Fuselage section of a drone, between centre section and nose. Datum: x from the centreline, y ahead of the wing spar, z above the wing's underside.
- Outside: 166 wide, z −104 to 56, corners R26, y 38 to 378. Neighbours have 1.5 mm walls. A plywood frame is glued inside each end, 3 mm thick at the rear and 6 mm at the front; the nose is screwed to the front one.
- Battery tray 106 × 201 × 3, underside z −88, carrying packs 92 wide and 82 high: enters from above, slides 205 aft until its front is at y 124. Its lock has two M4 screws at x ±38, y 140.
- Leg bracket: four M5 at x ±64, y 100 and 256; in a hard landing the rear two press up with about 680 N each.
- Camera: four M3 dampers, 48 × 44 about y 342; a swinging 14 mm mast between them; a 14 mm socket at x −56, y 342, z −51.
- Left wall: 34 × 17 socket at y 80, z −36. Both walls: M6 antenna studs at y 104, z −58.
- Lid: 131 × 231, centred at y 230, with four 8 × 2 magnets at x ±30, y 120 and 340.
- Dry outdoor use; 50 a year; no mould budget.

The section needs a thin shell with many internal features and no mould, so I print it in PA12 powder. The wall is 1.5 mm, and ribs carry the loads.

The opening is 108 × 208 mm, which leaves the tray 1 mm at each side. In length a straight drop has only 1.6 mm to spare: the opening's R6 corners stop the tray's R2 corners at y 127.4, and the shelf of the camera's socket starts at y 330. Below the opening, two rails guide the tray with 0.6 mm at each side. Lips hold the tray down behind the opening and stop short of it, so that the tray can drop in.

Five ribs cross the floor under the rails. Those at y 100 and 256 are boxes with 5.5 mm walls, since the legs' loads enter there; the M5 nuts sit inside, on a 5 mm floor. The others are light tees, and the one at y 140 takes the lock's inserts.

Each end has a 10 mm lip, set in 1.7 mm, which slips inside the neighbour's wall with 0.2 mm of play. A 24 mm floor hole leaves the mast 5 mm all round. A scoop in the left shoulder lets a finger lift the lid.

The model, in CadQuery:

```python
"""Front pod. Takes in the battery tray through its hatch, and carries the tray's front end."""

import cadquery as cq

SIDES = (1, -1)  # right, left
PRINT_PLAY = 0.4  # play of a printed seat, on the diameter
LEAD_IN = 0.6  # chamfer at the mouth of a seat
PLY = 3
POD_HALF = 83
POD_TOP, POD_BOTTOM, POD_R, WALL = 56, -104, 26, 1.5
MID_SEAM = 38
NOSE_SEAM = 378
LAP = 10
SHOULDER = 3
HATCH_HALF = 66
HATCH_Y = (114, 346)
HATCH_T = 3
HATCH_R = 6
OPENING_HALF = 54
OPENING_Y = (126, 334)
LEDGE_T = 3.5
MAGNET, MAGNET_AT = (8, 2), [(x, y) for x in (-30, 30) for y in (120, 340)]
SCOOP_X, SCOOP_W, SCOOP_DEPTH = -56, 30, 15  # in the left shoulder: a finger gets under the hatch's edge
TRAY_Z = -88
TRAY_HALF = 53
TRAY_RIBS = (56, 100, 140, 256, 320)
TRAY_FLANGE = 14
PACK = (46, 198, 82)
PACK_Y = 25
PACK_FRONT = PACK_Y + PACK[1] / 2
PACK_REAR = PACK_Y - PACK[1] / 2
TRAY_Y = (PACK_REAR - PLY, PACK_FRONT)
TRAY_TRAVEL = 205
RAIL_X, RAIL_T, RAIL_PLAY, RAIL_FLARE = 49, 2, 0.6, (4, 1)  # inner edge, walls, play beside and over the tray, lead-in
RIB_HALF = 58
RIB_Z = TRAY_Z - RAIL_T
TRAY_SCREWS = [(side * 38, TRAY_RIBS[2]) for side in SIDES]
ARMING = (34, 17, 22)
ARMING_AT = (80, -36)
ANTENNA_AT = (104, -58)
BRACKET_X = 64
BRACKET_Y = TRAY_RIBS[1::2]
BRACKET_SCREWS = [(side * BRACKET_X, y) for side in SIDES for y in BRACKET_Y]
BRACKET_RIB, BRACKET_BOSS, BRACKET_FLOOR = 5.5, 15, 5  # the pod's two ribs there are boxes, whose walls hold the nuts: wall, pad, floor under a nut
PAN_Y = 342
GIMBAL_DAMPERS = (48, 44)
MAST_HOLE = 24
GIMBAL_SOCKET = (14, 12)
SHELF_X, SHELF_Z, SHELF_W, SHELF_T = -56, -51, 24, 3  # on the pod's left wall, for the socket
CLEAR = {2.2: 2.5, 2.5: 2.9, 2.9: 3.2, 3: 3.4, 4: 4.5, 5: 5.5}
INSERT = {3: 4, 4: 6, 5: 7}  # heat-set inserts, length by thread; the hole is 1 wider than the thread
LOCK_NUT = (8, 4.7, 1.5)  # ISO 7040 M5: flats, height, collar


def at_x(x):
    """Sketch in (y, z); an extrusion runs toward the right."""
    return cq.Workplane("YZ", origin=(x, 0, 0))


def at_y(y):
    """Sketch in (x, z); an extrusion runs aft."""
    return cq.Workplane("XZ", origin=(0, y, 0))


def at_z(z):
    return cq.Workplane("XY", origin=(0, 0, z))


def patch(plane, u, v, radius=0):
    """A rectangle over the spans u and v."""
    sketch = cq.Sketch().rect(abs(u[1] - u[0]), abs(v[1] - v[0]))
    if radius:
        sketch = sketch.vertices().fillet(radius)
    return plane.center(sum(u) / 2, sum(v) / 2).placeSketch(sketch)


def spots(plane, centres, d):
    return plane.pushPoints(centres).circle(d / 2)


def outline(plane, corners):
    return plane.polyline(corners).close()


def span(size, centre=0):
    return centre - size / 2, centre + size / 2


def grid(size, centre=(0, 0)):
    return [(x, y) for x in span(size[0], centre[0]) for y in span(size[1], centre[1])]


def both_sides(half):
    """The corners of a symmetric outline, from those of its right half."""
    return [*half, *[(-u, v) for u, v in half[::-1]]]


def insert_seats(plane, centres, d):
    """Room for heat-set inserts and the screws' tips, behind the plane."""
    bore, tip = (d + 1) / 2, (d + 0.4) / 2
    mouth = tip + LEAD_IN
    profile = [
        (0, 0),
        (mouth, 0),
        (bore, bore - mouth),
        (bore, -INSERT[d]),
        (tip, -INSERT[d]),
        (tip, -INSERT[d] - 3),
        (0, -INSERT[d] - 3),
    ]
    seat = outline(at_y(0), profile).revolve(360, (0, 0, 0), (0, 1, 0)).val()
    return plane.pushPoints(centres).eachpoint(lambda loc: seat.moved(loc), True)


def pod_body(y, inset=0):
    """The pod's parallel part over the span y."""
    section = patch(at_y(max(y)), span(2 * (POD_HALF - inset)), (POD_BOTTOM + inset, POD_TOP - inset), POD_R - inset)
    return section.extrude(abs(y[1] - y[0]))


LIP_INSET = WALL + PRINT_PLAY / 2


def lap(seam, way):
    """The lip that the next section slides over, with a shoulder for the plywood frame inside it"""
    lip, shoulder = (seam, seam + way * LAP), (seam, seam - way * SHOULDER)
    return (
        pod_body(lip, LIP_INSET)
        .faces(">Y" if way > 0 else "<Y")
        .edges()
        .chamfer(LEAD_IN)
        .cut(pod_body(lip, LIP_INSET + WALL))
        .union(pod_body(shoulder, WALL / 2))
        .cut(pod_body(shoulder, LIP_INSET + WALL + 2.5))
    )


def floor_bosses(centres, d):
    return spots(at_z(POD_BOTTOM), centres, 2 * d + 3).extrude(INSERT[d] + 4.5)


def floor_rib(y, boxed=False):
    """Across the floor, under the rails: a tee, or a box that takes the leg bracket's nuts"""
    between = LOCK_NUT[0] + PRINT_PLAY
    half = between / 2 + BRACKET_RIB if boxed else 1
    web = both_sides([(RIB_HALF + 6, RIB_Z), (POD_HALF, POD_BOTTOM + POD_R + 12), (POD_HALF, POD_BOTTOM)])
    rib = outline(at_y(y + half), web).extrude(2 * half).edges("|Y").edges(">>Z[1]").fillet(13)
    if boxed:
        hollow = [(RIB_HALF - 6, RIB_Z - WALL), (RIB_HALF - 6, 0), (POD_HALF, 0), (POD_HALF, POD_BOTTOM + WALL)]
        rib = rib.cut(outline(at_y(y + between / 2), both_sides(hollow)).extrude(between))
    else:
        rib = rib.cut(spots(at_y(y + 1), [(0, POD_BOTTOM + 8)], 8).extrude(2))
        flange = [(TRAY_FLANGE / 2, 0), (TRAY_FLANGE / 2, WALL), (1, WALL + 2.5)]
        corners = [(y + way * u, RIB_Z - v) for way in SIDES for u, v in flange[::way]]
        rib = rib.union(outline(at_x(-RIB_HALF), corners).extrude(2 * RIB_HALF))
    return rib.intersect(pod_body(span(2 * TRAY_FLANGE, y), WALL / 2))


def tray_rails(y, lipped=True):
    """A pair over the span y. Lips hold the tray down, and flare at the front"""
    wall, lip, (lead, flare) = TRAY_HALF + RAIL_PLAY, TRAY_Z + PLY + RAIL_PLAY, RAIL_FLARE
    top = lip + RAIL_T if lipped else lip
    rails = (
        at_y(y[1])
        .pushPoints([(side * (RAIL_X + wall + RAIL_T) / 2, (RIB_Z + top) / 2) for side in SIDES])
        .rect(wall + RAIL_T - RAIL_X, top - RIB_Z)
        .extrude(y[1] - y[0])
        .cut(patch(at_y(y[1]), span(2 * wall), (TRAY_Z, lip)).extrude(y[1] - TRAY_Y[0]))
    )
    if lipped:
        rails = rails.cut(
            at_y(y[1] - lead)
            .center(0, (TRAY_Z + lip) / 2)
            .rect(2 * wall, lip - TRAY_Z)
            .workplane(offset=-lead)
            .rect(2 * (wall + flare), lip - TRAY_Z + 2 * flare)
            .loft()
        )
    return rails


def belly():
    """Faces down; its points are (x, -y)."""
    return cq.Workplane(cq.Plane((0, 0, POD_BOTTOM), (1, 0, 0), (0, 0, -1)))


def from_below(centres):
    return [(x, -y) for x, y in centres]


GIMBAL_DAMPER_AT = grid(GIMBAL_DAMPERS, (0, PAN_Y))

ledge, scoop = POD_TOP - HATCH_T, sum(HATCH_Y) / 2

inside = patch(
    at_z(ledge - LEDGE_T), span(2 * HATCH_HALF + 8), (HATCH_Y[0] - 3, HATCH_Y[1] + 3)
).extrude(LEDGE_T + HATCH_T)
for y in TRAY_RIBS:
    inside = inside.union(floor_rib(y, y in BRACKET_Y))
inside = (
    inside.union(tray_rails((MID_SEAM + SHOULDER, OPENING_Y[0] - 2)))
    .union(tray_rails((MID_SEAM + SHOULDER, TRAY_Y[1] + TRAY_TRAVEL), lipped=False))
    .union(spots(at_z(RIB_Z), TRAY_SCREWS, TRAY_FLANGE - 2).extrude(POD_BOTTOM - RIB_Z))
    .cut(insert_seats(at_z(RIB_Z), TRAY_SCREWS, 4))
    .union(
        patch(at_z(SHELF_Z), (-POD_HALF - SHELF_W, SHELF_X + SHELF_W / 2), span(SHELF_W, PAN_Y), 4).extrude(-SHELF_T)
    )
)
for y in span(SHELF_W - 2, PAN_Y):
    gusset = [(SHELF_X, SHELF_Z), (-POD_HALF, SHELF_Z), (-POD_HALF, SHELF_Z + SHELF_W)]
    inside = inside.union(outline(at_y(y + 1), gusset).extrude(2))
inside = (
    inside.union(
        patch(at_x(-POD_HALF), span(ARMING[0] + 5, ARMING_AT[0]), span(ARMING[1] + 5, ARMING_AT[1]), 3).extrude(8)
    )
    .union(
        patch(
            at_y(scoop + SCOOP_W / 2 + WALL),
            (-2 * POD_HALF, SCOOP_X + WALL),
            (ledge - SCOOP_DEPTH - WALL, 2 * POD_TOP),
            6 + WALL,
        ).extrude(SCOOP_W + 2 * WALL)
    )
    .intersect(pod_body((MID_SEAM, NOSE_SEAM), WALL / 2))
)

pod = (
    pod_body((MID_SEAM, NOSE_SEAM))
    .cut(pod_body((MID_SEAM, NOSE_SEAM), WALL))
    .union(inside)
    .union(lap(MID_SEAM, -1))
    .union(lap(NOSE_SEAM, 1))
    .union(floor_bosses(GIMBAL_DAMPER_AT, 3))
    .cut(patch(at_z(ledge), span(2 * HATCH_HALF), HATCH_Y, HATCH_R).extrude(HATCH_T))
    .cut(patch(at_z(ledge), span(2 * OPENING_HALF), OPENING_Y, HATCH_R).extrude(-LEDGE_T))
    .cut(spots(at_z(ledge), MAGNET_AT, MAGNET[0] + PRINT_PLAY).extrude(-MAGNET[1]))
    .cut(
        patch(
            at_y(scoop + SCOOP_W / 2), (-2 * POD_HALF, SCOOP_X), (ledge - SCOOP_DEPTH, 2 * POD_TOP), 6
        ).extrude(SCOOP_W)
    )
    .union(spots(at_z(POD_BOTTOM), BRACKET_SCREWS, BRACKET_BOSS).extrude(BRACKET_FLOOR))
    .cut(spots(at_z(POD_BOTTOM), BRACKET_SCREWS, CLEAR[5]).extrude(BRACKET_FLOOR))
    .cut(insert_seats(belly(), from_below(GIMBAL_DAMPER_AT), 3))
    .cut(spots(at_z(POD_BOTTOM), [(0, PAN_Y)], MAST_HOLE).extrude(WALL))
    .cut(spots(at_z(SHELF_Z), [(SHELF_X, PAN_Y)], GIMBAL_SOCKET[0] + PRINT_PLAY).extrude(-SHELF_T))
    .cut(
        patch(
            at_x(-POD_HALF),
            span(ARMING[0] + PRINT_PLAY, ARMING_AT[0]),
            span(ARMING[1] + PRINT_PLAY, ARMING_AT[1]),
            2,
        ).extrude(8)
    )
    .cut(spots(at_x(-POD_HALF), [ANTENNA_AT], 6.5).extrude(2 * POD_HALF))
)

result = pod
```
